Each digit in our hand exoskeleton wears a small cuff, and this is its body: 750 a year, one shape for fingers 17 to 25 mm across. Datum is the top of the finger at the cuff's middle.

A slider must run at least 16 mm along the finger in it. The slider is 8.2 mm wide and 4.6 long and reaches from 8.55 to 15.25 mm up. A rod 5 mm wide comes down into it from above and tilts fore and aft. The slider goes in from the rear. A stop plate then closes that end, with a 2.2 mm tapping screw 6 mm up and a tongue 4 × 1.2 × 1 mm whose lower edge is 2 mm up.

A strap, 13 × 1 mm, is clamped to the left side by a plate with two 2 mm screws, ±9 mm along and 4 up. It passes under the finger and must turn back on itself on the right. The pull is up to 15 N, either way. Keep within 28 mm long and 18 wide.

The slider has to be held down while the rod stands up through it, so the block is a channel with lips. The track is 8.5 mm wide, and the opening above it 5.6. The lips are 1.6 mm thick. At 15 N each takes 7.5 N about 0.8 mm from its root, and over the slider's 4.6 mm that is 3 MPa.

At 24 mm long, with a 1 mm wall left at the front, the track gives 18.4 mm of travel. It is open at the rear, so the slider goes in there and loose powder comes out.

Sintered PA12 makes channel, saddle and strap bar in one piece without a mould. The saddle's 11 mm radius is a compromise over all five digits. Its edges lie on the skin with up to 15 N: a 25 mm thumb rests on the right long one, and a push near either end of the track presses an end one in. Left sharp, the long ones would be wedges of 57°. So the end edges are rounded to 1 mm, and the long ones are cut off level with the strap bar's underside, 1.5 mm below the datum, and rounded there to 0.6 mm. On the right the strap turns round that bar, through a gap of 1.4 × 14 mm. Beyond the gap's ends the saddle meets the bar's flat underside at 150°, which needs no round.

On the left the thumb lies on the strap's clamping plate, whose inner edge is sharp and stands 0.5 mm lower than the block. That edge and the ends of the plate's foot must be rounded to 0.5 mm before a cuff is worn, which is asked of the plate's designer. Pilot holes for the screws are 1.6 and 1.7 mm, and a shallow pocket takes the stop plate's tongue.

The model, in build123d:

```python
"""Finger block."""

from build123d import *

PUSH = 0.2
BLOCK_L, BLOCK_W, BLOCK_H, SADDLE_R = 24, 12, 17, 11
CHANNEL_W, CHANNEL_Z = 5.6, 8.4
TRACK_W = 8.5
TRACK_TOP = 15.4
TRACK_END = 1
BAR_X, BAR_W, BAR_H = 7.4, 1.8, 3
END_ROUND, LONG_ROUND = 1, 0.6  # of the saddle's edges, which lie on the skin
SIDE_SCREW_Y = 9
SIDE_SCREW_Z = 4
KEEPER_Z = 6
KEEPER_FOOT = 2
KEEPER_TONGUE = (4, 1.2, 1)  # wide, high and long
BAND_W = 13
UP = (Align.CENTER, Align.CENTER, Align.MIN)
TO_FRONT = (-90, 0, 0)
TO_RIGHT = (0, 90, 0)
CUT = Mode.SUBTRACT


def slab(x0, x1, y0, y1, z0, z1, mode=Mode.ADD):
    """A box between limits, in the piece that is being built."""
    with Locations((min(x0, x1), y0, z0)):
        Box(abs(x1 - x0), y1 - y0, z1 - z0, align=Align.MIN, mode=mode)


def rounded(corners):
    """A flat outline through corners (x, y) or (x, y, radius)."""
    with BuildSketch() as outline:
        with BuildLine():
            Polyline(*[c[:2] for c in corners], close=True)
        make_face()
        for x, y, radius in (c for c in corners if len(c) == 3):
            fillet(outline.vertices().sort_by_distance((x, y))[0], radius)
    return outline.sketch


half, end, foot = BLOCK_W / 2, BLOCK_L / 2, -BAR_H / 2  # the foot is level with the bar's underside
past = end + 0.1  # the saddle's flared mouths run just past the end faces, for a clean cut
with BuildPart() as saddle:
    flared = [(0, -past - 1), (SADDLE_R + 2, -past), (SADDLE_R, -past, END_ROUND), (SADDLE_R, past, END_ROUND), (SADDLE_R + 2, past), (0, past + 1)]
    revolve(Plane.XZ * rounded(flared), Axis.Z)

with BuildPart() as block:
    extrude(Plane.YZ * rounded([(-end, foot), (end, foot), (end, BLOCK_H, 2), (-end, BLOCK_H, 2)]), half, both=True)
    fillet(block.edges().sort_by_distance((-half, 0, foot))[0], LONG_ROUND)
    bar = rounded([(half, -BAR_H / 2), (BAR_X + BAR_W, -BAR_H / 2, 0.8), (BAR_X + BAR_W, BAR_H / 2, 0.8), (half, BAR_H / 2 + 0.6)])
    extrude(Plane.XZ * bar, end, both=True)
    with Locations(Location((0, 0, -SADDLE_R), TO_FRONT)):
        add(saddle.part, mode=CUT)
    # The strap's gap, which also rounds the saddle's long edge beside it
    gap = rounded([(half, BAR_H), (half, foot, LONG_ROUND), (half - 1, foot), (half - 1, -BAR_H), (BAR_X, -BAR_H), (BAR_X, BAR_H)])
    extrude(Plane.XZ * gap, BAND_W / 2 + 0.5, both=True, mode=CUT)
    slab(-CHANNEL_W / 2, CHANNEL_W / 2, -end, end, CHANNEL_Z, BLOCK_H, CUT)
    slab(-TRACK_W / 2, TRACK_W / 2, -end, end - TRACK_END, CHANNEL_Z, TRACK_TOP, CUT)
    with Locations(Location((0, -end, KEEPER_Z), TO_FRONT)):
        Cylinder(0.85, 7, align=UP, mode=CUT)
    wide, high, long = KEEPER_TONGUE
    slab(-(wide + PUSH) / 2, (wide + PUSH) / 2, -end, long + PUSH - end, KEEPER_FOOT - PUSH / 2, KEEPER_FOOT + high + PUSH / 2, CUT)
    with Locations(*[Location((-half, y, SIDE_SCREW_Z), TO_RIGHT) for y in (-SIDE_SCREW_Y, SIDE_SCREW_Y)]):
        Cylinder(0.8, 4.7, align=UP, mode=CUT)

result = block.part
```
